In a breaker's closing linkage, a threaded eye pushes an insulating laminate link, and the distance between them must be adjustable with a spanner after assembly, without taking either off. From the eye's centre, its M8 shank (pitch 1.25) ends at 36 and carries a locknut that ends at 23; the link's flat end, 19 × 20.7, begins at 50 and has an 8 bore 20 deep, with an M5 set screw entering from the side at 58. The thrust is 5 kN, or 13.5 kN when closing on a fault, and 400 are needed a year.

The piece has to screw on one side and swivel on the other. I make it a hexagon, 14.29 across flats and 27 long, tapped M8 from one end, with a 7.95 spigot, 18 long, at the other.

The thrust must not pass through the set screw. The hexagon's shoulder bears on the laminate with about 97 mm², so 13.5 kN gives 139 MPa there. The spigot only centres. A neck, 6 in diameter and 5.2 wide, lets the screw's tip keep it in the link while it turns.

The thread is 18 deep and the shank enters by 13, so 5 remains for adjustment. One flat moves the link by 1.25 / 6 = 0.21.

Hexagon bar of C45 gives the spanner flats for nothing. Spigot and neck are turned in one chucking, the thread in a second, and the piece is zinc-plated.

The model, in OpenSCAD:

```openscad
// Link adjuster. It screws along the knee eye, and swivels in the drive link, whose set screw stands in its neck.
// z = 0 is the hexagon's tapped end, 23 from the eye's centre, and the spigot points up.

$fn = 96;
eps = 0.01;

RUN = 0.05;
KNEE_SHANK_D = 8;
ADJUSTER = [23, 50];
ADJUSTER_FLATS = 14.287;
ADJUSTER_THREAD = 20;
ADJUSTER_SPIGOT = [8, 18];
ADJUSTER_NECK = [6, 5.2];
LINK_SCREW = 58;

body = ADJUSTER[1] - ADJUSTER[0];
d = ADJUSTER_SPIGOT[0] - RUN;
spigot = ADJUSTER_SPIGOT[1];
low = LINK_SCREW - ADJUSTER[0] - ADJUSTER_NECK[1] / 2;
high = low + ADJUSTER_NECK[1];

module hexagon(flats, height) {
    r = flats / 2;
    intersection() {
        linear_extrude(height)
            circle(r / cos(30), $fn = 6);
        rotate_extrude()
            polygon([
                [0, -eps], [1.2 * r, -eps], [1.2 * r, height - 0.14 * r],
                [0.96 * r, height], [0, height]
            ]);
    }
}

// The spigot, with its neck and a chamfered end.
module turned_spigot(lead = 0.4) {
    neck = ADJUSTER_NECK[0];
    end = body + spigot;
    rotate_extrude()
        polygon([
            [0, 0], [d / 2, 0], [d / 2, low],
            [neck / 2, low], [neck / 2, high],
            [d / 2, high], [d / 2, end - lead],
            [d / 2 - lead, end], [0, end]
        ]);
}

module adjuster() {
    difference() {
        union() {
            hexagon(ADJUSTER_FLATS, body);
            turned_spigot();
        }
        translate([0, 0, -eps])
            cylinder(d = KNEE_SHANK_D, h = ADJUSTER_THREAD + eps);
    }
}

adjuster();
```
